On each side of a travelling gantry, an arm reaches back from a leg and carries a post with a light curtain. The curtain must line up with its partner on the other side, almost 5 m away. We need the plate that joins the arm's short stub to the leg.

- The leg's face is flat, with four M12 threads at ±52 mm along the travel and ±28 mm in height, from the stub's axis.
- The stub is a rectangular tube, 45 mm along the travel and 75 mm high, standing square on the plate. It is joined to it permanently.
- M12 flange bolts are used, with heads 26 mm across.
- The post stands 1,155 mm behind the stub. Arm and post load the joint with about 90 N m around the stub's axis.
- Quantity: 24 a year.

A flat S235 plate, laser-cut with all its holes, is enough here; it needs no machining before the stub is welded on.

It measures 140 × 90 × 10 mm. The height leaves 7.5 mm above and below the stub for the weld. In length, the bolts sit 52 mm out, so 16.5 mm stay free between a bolt's head and the tube, and 18 mm remain from hole centre to edge.

The holes are 14.5 mm, not the usual 13.5 mm. The bolts lie 59 mm from the stub's axis, so 1.25 mm of play all round lets the plate turn by about 1.2 degrees. At the post that is 24 mm up or down, enough to line up the curtains before tightening.

The load is small: 90 / (4 × 0.059) = 380 N across each bolt, which clamping friction carries.

CAD program (CadQuery, mm):

```python
"""Rear flange."""

import cadquery as cq

CLEAR = {4: 4.5, 5: 5.5, 6: 6.6, 8: 9, 10: 11, 12: 13.5, 16: 17.5, 20: 22.5}


def grid(us, vs):
    return [(u, v) for u in us for v in vs]


def both(value, middle=0):
    return middle - value, middle + value


GUARD_FLANGE_H = 90
GUARD_FLANGE_T = 10
REAR_FLANGE_L = 140
REAR_BOLTS = grid(both(52), both(28))

length = REAR_FLANGE_L
bolts = REAR_BOLTS

result = (
    cq.Workplane("YZ")
    .rect(length, GUARD_FLANGE_H)
    .pushPoints(bolts)
    .circle((CLEAR[12] + 1) / 2)
    .extrude(GUARD_FLANGE_T / 2, both=True)
    .edges("|X and (<Y or >Y)")
    .fillet(5)
)
```
